Each end of a greased roller bearing needs a cover that keeps grease in and lint out. It is fixed to the outer ring, turns with it at up to 3,760 rpm, and must not rub on anything. Splash-proofing isn't asked for.

Heights are from the seat in the outer ring, positive outwards:

- Outer ring: flat seat from 14.2 mm diameter outwards. Above it is a 16 mm groove, which closes at 45° from +0.37 mm to a 15.5 mm mouth at +0.62 mm. The end face is at +0.9 mm; stay below it.
- Inner ring, standing still: 10 mm diameter from 0 upwards, 10.4 mm below −0.3 mm.
- Ball cage, float included: reaches −0.12 mm between 11 and 13 mm diameter, then falls away at 45°.

The cover carries no load but must never work loose. It need not be removable. 400,000 a year, up to 100 °C.

Nothing loads this cover, so thin sheet will do: DC01 steel, 0.2 mm, soft enough to draw and curl. It is stamped and tinned.

The rim does the holding. Curled to 15.4 mm diameter, it passes the 15.5 mm mouth and is then spread to 15.8 mm in the groove. There the 45° undercut squeezes the curl by 0.02 mm against the seat. Nine slits, 0.2 mm wide, let the rim spread. The curl is 0.7 mm high and stays 0.2 mm below the end face.

Inside the rim a channel lies at seat level. The sheet then rises to a flat band between 11 and 13 mm diameter, whose underside is more than 0.5 mm above the cage's back.

The inner edge drops again to a lip with a 10.3 mm bore. It runs 0.15 mm from the inner ring and overlaps the 10.4 mm shoulder by 0.05 mm a side, so dust has no straight axial path.

The part in build123d (millimetres):

```python
"""Shield."""

from build123d import *

WIDTH = 11
SHEET = 0.2
SHIELD_BORE_D = 10.3  # clears the inner ring's end and overlaps its shoulder
LIP_D = 10.6
LIP_Z = 0.4
BAND_Z = 0.65
BAND_INNER_D, BAND_OUTER_D = 11, 13
CHANNEL_D = 13.7
BEND_R = 0.25  # in the middle of the sheet
CURL_R = 0.35
CURL_D = 15.8  # as spread
CURL_ANGLE = 250
SLITS = 9
SLIT_W = 0.2
FACE_Z = WIDTH / 2
FOOT_R = CURL_D / 2 - CURL_R  # where the curl leaves the seat


def shield_bends():
    """The middle of the sheet as (r, z), before the bore is pierced: lip, raised band and channel."""
    lip_z, band_z = LIP_Z - SHEET / 2, BAND_Z - SHEET / 2
    return [(0, lip_z), (LIP_D / 2, lip_z), (BAND_INNER_D / 2, band_z), (BAND_OUTER_D / 2, band_z), (CHANNEL_D / 2, SHEET / 2)]


def shield_slit():
    """A slit runs from the curl's tip to 45 degrees below its widest place, so that all that goes under the undercut is free to spread."""
    with BuildPart() as slit:
        with BuildSketch(Plane.XZ):
            Polygon((-CURL_R, CURL_R), (0, CURL_R), (2 * CURL_R, -CURL_R), (2 * CURL_R, FACE_Z), (-CURL_R, FACE_Z), align=None)
        extrude(amount=SLIT_W / 2, both=True)
    return slit.part


slit = shield_slit()
with BuildPart() as shield:
    with BuildSketch(Plane.XZ):
        with BuildLine():
            FilletPolyline(*shield_bends(), (FOOT_R, SHEET / 2), radius=BEND_R)
            CenterArc((FOOT_R, CURL_R), CURL_R - SHEET / 2, -90, CURL_ANGLE)
        trace(line_width=SHEET)
    revolve(axis=Axis.Z)
    Hole(SHIELD_BORE_D / 2)
    with PolarLocations(FOOT_R, SLITS):
        add(slit, mode=Mode.SUBTRACT)

result = shield.part
```
